Exhaust air leaves an air tool at its tail, around the hose inlet. This piece closes the tail neatly and leads the air out along the inlet. Distances run outward from the floor of the tail's recess.
- Recess: 31.5 mm diameter, 5 mm deep. Exhaust enters through its floor, near the rim.
- Inlet: a 16 mm collar from 0 to 9 mm, then a 17 mm hexagon from 9 to 24 mm. It is screwed in after this piece and seats on the recess floor.
- A spanner needs at least 8 mm of the hexagon bare.
- At least 50 mm² stays open to the air all the way.
- The piece must not rattle or fall off, and no separate fastener is wanted.
- Cold, oily air; knocks on the bench.
- 20,000 a year.

Oil, knocks and 20,000 a year point to an injection moulding in glass-filled nylon, PA6-GF30.

Eight ribs, 9.2 ± 0.1 mm long, stand between the hexagon's shoulder and the recess floor, so screwing in the inlet holds the cap. With ribs only as long as the collar, 9 mm, a cap moulded 0.1 mm short is loose by that much and rattles. The extra 0.1 to 0.3 mm crushes at the ribs' ends as the collar seats. They meet the shoulder on only about 8 mm² in all, so some 1.5 kN crushes them. The inlet, tightened to 12 N m, pulls with about 5 kN, and its metal collar takes the rest, not the plastic.

A 31.2 mm flange centres the cap in the recess. Its top stays at least 3 mm off the floor, and the air passes inward between the ribs. It then runs down between the hexagon and a 20.2 mm bore: 320 − 250 = 70 mm² open.

The skirt ends 15 to 15.3 mm from the floor, by how far the ribs crush at the shoulder, and leaves at least 8.7 mm of hexagon for the spanner. The bore widens both ways from the ribs' foot, so the two mould halves release. A flat on the flange keeps the gate's scar inside the round.

The part in OpenSCAD (millimetres):

```openscad
// Muffler cap. A skirt on ribs, which stand between the inlet's hexagon and the housing.
//
// z runs inward from the skirt's outer end; the floor of the tail's recess is at z = 15.

$fn = 96;
eps = 0.01;

TAIL_Z = 21;
TAIL_DEPTH = 5;
DUST_T = 2;
HEX_L = 15;
CAP_D = 25;
CAP_END_D = 24;
CAP_H = 10;
CAP_ROUND = 1.4;
CAP_BORE = 20.2;
CAP_FLANGE_D = 31.2;
CAP_GATE_X = 15;
CAP_WALL = 2;
CAP_DRAFT = 0.3;  // draft on the diameter
CAP_RIBS = 8;  // the exhaust leaves between the ribs
CAP_RIB_R = 8.2;
CAP_RIB = [2.8, 1.5];
CAP_CRUSH = 0.2;  // the ribs are longer than the inlet's collar by this, and crush as it seats
CAP_Z = TAIL_Z - CAP_H;
CAP_SEAT = DUST_T + HEX_L - CAP_Z;
CAP_TOP = CAP_H + TAIL_DEPTH;

top = CAP_H + CAP_WALL;

// The solid turned from the half section between the axis and corners [diameter, z].
module turned(corners) {
    rotate_extrude()
        polygon(concat(
            [[0, corners[0][1]]],
            [for (c = corners) [c[0] / 2, c[1]]],
            [[0, corners[len(corners) - 1][1]]]
        ));
}

module skirt() {
    lean = atan((CAP_D - CAP_END_D) / 2 / CAP_H);
    round_d = CAP_END_D - 2 * CAP_ROUND * tan(45 - lean / 2);  // through the fillet's centres
    steps = ceil($fn / 4);
    fillet = [
        for (i = [0:steps])
            let (a = -90 + i * (90 - lean) / steps)
            [round_d + 2 * CAP_ROUND * cos(a), CAP_ROUND * (1 + sin(a))]
    ];

    difference() {
        turned(concat(fillet, [[CAP_D, CAP_H], [CAP_FLANGE_D, CAP_H], [CAP_FLANGE_D, top]]));
        turned([
            [CAP_BORE + CAP_DRAFT, -eps],
            [CAP_BORE + CAP_DRAFT, 0],
            [CAP_BORE, CAP_SEAT],
            [CAP_BORE + 2 * CAP_DRAFT, top],
            [CAP_BORE + 2 * CAP_DRAFT, top + eps]
        ]);
    }
}

module ribs() {
    h = CAP_TOP + CAP_CRUSH - CAP_SEAT;
    inset = h * tan(1);

    for (i = [0:CAP_RIBS - 1])
        rotate(i * 360 / CAP_RIBS)
            translate([CAP_RIB_R + CAP_RIB[0] / 2, 0, CAP_SEAT])
                linear_extrude(height = h, scale = [1 - 2 * inset / CAP_RIB[0], 1 - 2 * inset / CAP_RIB[1]])
                    square(CAP_RIB, center = true);
}

difference() {
    union() {
        skirt();
        ribs();
    }

    // flat for the gate's scar
    translate([CAP_GATE_X, -CAP_FLANGE_D, -2 * CAP_TOP])
        cube([CAP_FLANGE_D, 2 * CAP_FLANGE_D, 4 * CAP_TOP]);
}
```
